Two of these drive the pinion of a pneumatic rotary table, each sliding 14.5 mm either way from mid-stroke in a greased 21 mm bore, pushed by 208 N at 0.6 MPa and carrying 416 N when it rests on a 10 mm absorber set 3.3 mm from its axis towards the pinion. The pinion's axis is 17.8 mm away, with 14 teeth of module 1.25, 20°, profile shift 0.4; its cavity opens the bore for 11.4 mm each side of mid-stroke, and no seal may cross that edge. It carries two seals 4.2 mm wide on 15 mm seats, the rear one fitted last and held by a push nut for an 8 mm stub, two split guide rings of 18 x 2 mm, and a magnet 3.8 mm thick read by switches opposite the pinion; its front enters a 19.6 mm recess, robots must be able to time it, and 24,000 are needed yearly.

The switches must see the magnet, so the steel has to be non-magnetic: 303, turned from cold-drawn bar. Its teeth stay unhardened, and their wear is the point to test.

The seal seats start 30 mm from the middle, so at full travel they stay 15.5 mm from mid-stroke, clear of the 11.4 mm edge. With seats, front land and stub that makes 74 mm. Eleven tooth gaps cover 43 mm, enough for 29 mm of travel and the teeth in mesh. The rack's pitch line lies 17.8 − 8.75 − 0.5 = 8.55 mm from the axis.

The magnet's slot is cut opposite the rack, 4 mm wide, and leaves 11.2 mm of steel to the tooth roots. The rear seat is open, so its seal slips on from behind. A 1.2 mm chamfer lets the nose into the recess. A 3 mm pin hole in the nose, clear of the absorber, times the piston both for cutting and for assembly.

CAD program (CadQuery, mm):

```python
"""Rack piston."""

import math
import cadquery as cq

BORE_Y = 17.8
MODULE, TEETH, SHIFT, PRESSURE_ANGLE, BACKLASH = 1.25, 14, 0.4, 20, 0.05
RACK_GAPS, RACK_FLAT_L = 11, 45
PITCH = math.pi * MODULE
PITCH_R = MODULE * TEETH / 2
RACK_LINE = BORE_Y - PITCH_R - SHIFT * MODULE  # from the piston's axis
PISTON_L, PISTON_D, FRONT_LAND = 74, 20.5, 2
NOSE_CHAMFER = 1.2  # lets the nose into the cover's recess, so that the absorber stops it and not the cover
SEAL_SEAT_D, SEAL_SEAT_Z, REAR_SEAT_L = 15, 30, 4.6
RING_SEAT_D, RING_SEAT_Z, RING_SEAT_W = 18, 28, 2.2
STUB_D = 8
SET_HOLE_D, SET_HOLE_R, SET_HOLE_DEPTH = 3, 4.5, 3  # in the nose, opposite the rack: a pin in it clocks the piston for cutting and for assembly
MAGNET_SLOT_W = 4
MAGNET_FLOOR = 4.2
MOUTH = 0.2  # chamfer at the mouth of a tapped or reamed hole

end, r, stub_z = PISTON_L / 2, PISTON_D / 2, SEAL_SEAT_Z + REAR_SEAT_L
seat, flank = SEAL_SEAT_D / 2, math.tan(math.radians(PRESSURE_ANGLE))

piston = (
    cq.Workplane("XZ")
    .polyline([
        (0, -end), (r - NOSE_CHAMFER, -end), (r, NOSE_CHAMFER - end), (r, FRONT_LAND - end), (seat, FRONT_LAND - end), (seat, -SEAL_SEAT_Z), (r, -SEAL_SEAT_Z),
        (r, SEAL_SEAT_Z), (seat, SEAL_SEAT_Z), (seat, stub_z - 0.3), (seat - 0.3, stub_z), (STUB_D / 2, stub_z), (STUB_D / 2, end - 0.3), (STUB_D / 2 - 0.3, end), (0, end)])
    .close()
    .revolve(360, (0, 0, 0), (0, 1, 0))
)

ring_seats = (
    cq.Workplane("XZ")
    .pushPoints([(RING_SEAT_D / 2 + r / 2, RING_SEAT_Z), (RING_SEAT_D / 2 + r / 2, -RING_SEAT_Z)])
    .rect(r, RING_SEAT_W)
    .revolve(360, (0, 0, 0), (0, 1, 0))
)

rack_flat = cq.Workplane("XZ").center(RACK_LINE + MODULE + r / 2, 0).rect(r, RACK_FLAT_L).extrude(r, both=True)

half = (PITCH / 2 + BACKLASH) / 2
floor, mouth = half - 1.25 * MODULE * flank, half + 2 * MODULE * flank
gaps = (
    cq.Sketch()
    .push([(RACK_LINE, (k - (RACK_GAPS - 1) / 2) * PITCH) for k in range(RACK_GAPS)])
    .polygon([
        (-1.25 * MODULE, -floor), (2 * MODULE, -mouth), (2 * MODULE, mouth), (-1.25 * MODULE, floor), (-1.25 * MODULE, -floor)])
)
rack_gaps = cq.Workplane("XZ").placeSketch(gaps).extrude(r, both=True)

magnet_slot = cq.Workplane("XZ").center(-MAGNET_FLOOR - r / 2, 0).rect(r, MAGNET_SLOT_W).extrude(r, both=True)

piston = piston.cut(ring_seats).cut(rack_flat).cut(rack_gaps).cut(magnet_slot)

piston = (
    piston.faces("<Z").workplane(origin=(-SET_HOLE_R, 0, -end))
    .hole(SET_HOLE_D, SET_HOLE_DEPTH)
    .faces("<Z").edges(cq.selectors.RadiusNthSelector(0))
    .chamfer(MOUTH)
)

result = piston
```
